Needed: 400,000 a year of the live contact for a 32 A plug, two per plug. It carries current from the wire to the socket's sprung sleeve. Metal cost matters at this number, so little should go to waste. Datum: the shoulder seat on the insulating carrier.
- Ahead: 6 mm diameter for the sleeve, passing a hole that narrows from 6.4 to 6.1 mm and ending 57.5 mm ahead. It must enter the sleeve easily.
- Behind: a chamber 11.7 mm across, with its floor 19.4 mm back. The last 2 mm is a recess 11.2 mm across with a flat 4.6 mm from the axis, which must stop the pin turning.
- Wire: flexible cores up to 6 mm², 3.9 mm over the strands, bared 12 mm, entering from behind.
- Clamping: an M4 × 8 screw from the side of the flat, 12.5 mm behind the datum.

One piece from sleeve to wire avoids an inner joint. The shank has 28.3 mm², so 32 A gives 1.13 A/mm².

I cold head it in C260 brass, which is ductile enough for the shank to be drawn down and the barrel upset. The finished pin weighs about 27 g; turned from 11 mm bar it would use 62 g. Heading wants rounded corners and no undercuts, and the shape has neither sharp shoulders nor grooves. Nickel plating protects the contact.

The barrel is 11 mm across and 19 mm long. Its 4.2 mm bore, 12 mm deep, takes the 3.9 mm core and has a 0.5 mm lead-in for stray strands. The wall beside it is 3.4 mm, which gives the M4 screw 3.4 / 0.7, nearly five threads. A flat 4.5 mm from the axis drops into the chamber's recess.

The tip is a 50° cone (25° to each side of the axis), 2.4 mm long, blended into the shank so that it doesn't scrape the sleeve.

The part in build123d (millimetres):

```python
"""Line pin, built along Z with its tip up and its flat at +Y. The datum, the shoulder's seat, is at z = -10."""

from math import radians, tan
from build123d import *

DRAFT = 0.6
FLOOR_Z = 2.5
LINE_D = 6
EARTH_D = 8
PIN_L = 45
EARTH_LEAD = 2  # earth makes first and breaks last
TIP_Z = {LINE_D: FLOOR_Z + PIN_L, EARTH_D: FLOOR_Z + PIN_L + EARTH_LEAD}
TIP_L, TIP_CONE, TIP_BLEND, PIN_ROOT, PIN_EDGE = {LINE_D: 2.4, EARTH_D: 2.5}, 25, 3, 0.3, 0.4
BARREL_D, SHOULDER_Z, BARREL_END_Z, FLAT_Y, FLAT_L = 11, -10, -29, 4.5, 2
WIRE_D, WIRE_DEPTH, LEAD_IN = 4.2, 12, 0.5
TERMINAL_D = 4
TERMINAL_Z = -22.5


def outline(plane, *corners):
    """A polygon on the plane; a corner's third number rounds it."""
    with BuildSketch(plane) as sketch:
        with BuildLine():
            Polyline([c[:2] for c in corners], close=True)
        make_face()
        for u, v, radius in (c for c in corners if len(c) == 3):
            fillet(sketch.vertices().sort_by_distance((u, v))[0], radius)
    return sketch.sketch


def section(*corners):
    """Half a section, (radius, z), to revolve."""
    return outline(Plane.XZ, *corners)


def lean(length, angle=DRAFT):
    return abs(length) * tan(radians(angle))


def pin_section(d):
    """The headed blank: a flat tip on a cone that blends into the shank, and the terminal's barrel."""
    barrel, flat = BARREL_D / 2, d / 2 - lean(TIP_L[d], TIP_CONE)
    return section((0, TIP_Z[d]), (flat, TIP_Z[d], PIN_EDGE), (d / 2, TIP_Z[d] - TIP_L[d], TIP_BLEND), (d / 2, SHOULDER_Z, PIN_ROOT),
                   (barrel, SHOULDER_Z, PIN_EDGE), (barrel, BARREL_END_Z, LEAD_IN), (0, BARREL_END_Z))


d = LINE_D

wire, floor = WIRE_D / 2, BARREL_END_Z + WIRE_DEPTH
with BuildPart() as pin:
    revolve(pin_section(d))
    # Wire bore, tapped cross hole and flat
    revolve(section((0, BARREL_END_Z), (wire + LEAD_IN, BARREL_END_Z), (wire, BARREL_END_Z + LEAD_IN), (wire, floor),
                    (0, floor + lean(wire, 31))), mode=Mode.SUBTRACT)
    with BuildSketch(Plane((0, 0, TERMINAL_Z), z_dir=(0, 1, 0))):
        Circle(TERMINAL_D / 2)
    extrude(amount=BARREL_D, mode=Mode.SUBTRACT)
    with Locations((0, FLAT_Y + 1, BARREL_END_Z)):
        Box(BARREL_D, 2, 2 * FLAT_L, mode=Mode.SUBTRACT)

result = pin.part
```
